A cable chain follows the lift of a robot's arm, and this part ties its moving end to the arm. It bolts to the end of an 8 mm thick aluminium shelf with two M4 screws, 14 mm apart on a level line at the middle of the thickness. Taking the first screw as datum, with the second at x = 14, the chain's bracket needs M3 threads at x = 1, 76 and 84 mm below. The bracket lies flat against the part, on the side away from the shelf, which ends 6 mm beyond the second screw. The chain leaves the bracket 14 mm below the lower thread. A caught branch can pull the chain with 50 N in any direction. Wet and dusty; 120 a year.

All four fixings lie in one plane, so this can be a flat plate with no fold, laser-cut from 304 and tapped. The thickness of 4.76 mm gives the M3 threads more than nine turns without nuts.

A 50 N pull square to the plate where the chain leaves its bracket, 98 mm below the screws, makes 4.9 Nm, or 68 MPa across the two 4.5 mm holes in the 28 mm width. The plate needs that width only at the top, where the two M4 holes are. Below, it tapers to 15 mm at its lower end, past the chain's threads, which saves weight on the moving arm and leaves less for branches to catch. The corner where the taper starts has a 10 mm radius.

The model, in build123d:

```python
"""Anchor plate. The first M4 screw is at (56, -4), y points up, and the chain's bracket lies on the face z = 0."""

from build123d import *

THICK = 4.76
CLEAR = {3: 3.4, 4: 4.5, 5: 5.5, 6: 6.6, 8: 9}
BEAM_Z = 500
SHELF_WALL = 8
SHELF_LENGTH = 76
CHAIN_EAR = 17
CHAIN_HOLES = [(x, CHAIN_EAR) for x in (4, 12)]
LIFT_CHAIN_X = 40
LIFT_CHAIN_Z = 424
CHAIN_PLATE_XS = (56, 70)


def outline(*corners):
    """A flat shape through corners (x, y), or (x, y, r) where they are rounded."""
    with BuildSketch() as shape:
        Polygon(*[c[:2] for c in corners], align=None)
        for x, y, r in (c for c in corners if len(c) == 3):
            fillet(shape.vertices().sort_by_distance((x, y, 0))[0], r)
    return shape.sketch


def prism(shape, start, end, plane=Plane.XY, mode=Mode.ADD):
    extrude(plane.offset(start) * shape, end - start, dir=plane.z_dir, mode=mode)


def pierce(spots, d):
    with Locations(*spots):
        Hole(d / 2)


def anchor_plate_holes():
    return [(LIFT_CHAIN_X + b, LIFT_CHAIN_Z - BEAM_Z - a) for a, b in CHAIN_HOLES]


with BuildPart() as plate:
    x, low = LIFT_CHAIN_X + CHAIN_EAR, LIFT_CHAIN_Z - BEAM_Z - 20
    prism(outline((x - 8, low, 3), (x + 7, low, 3), (SHELF_LENGTH + 1, -20, 10), (SHELF_LENGTH + 1, 3, 3), (x - 8, 3, 3)), 0, THICK)
    pierce([(x, -SHELF_WALL / 2) for x in CHAIN_PLATE_XS], CLEAR[4])
    pierce(anchor_plate_holes(), 3)

result = plate.part
```
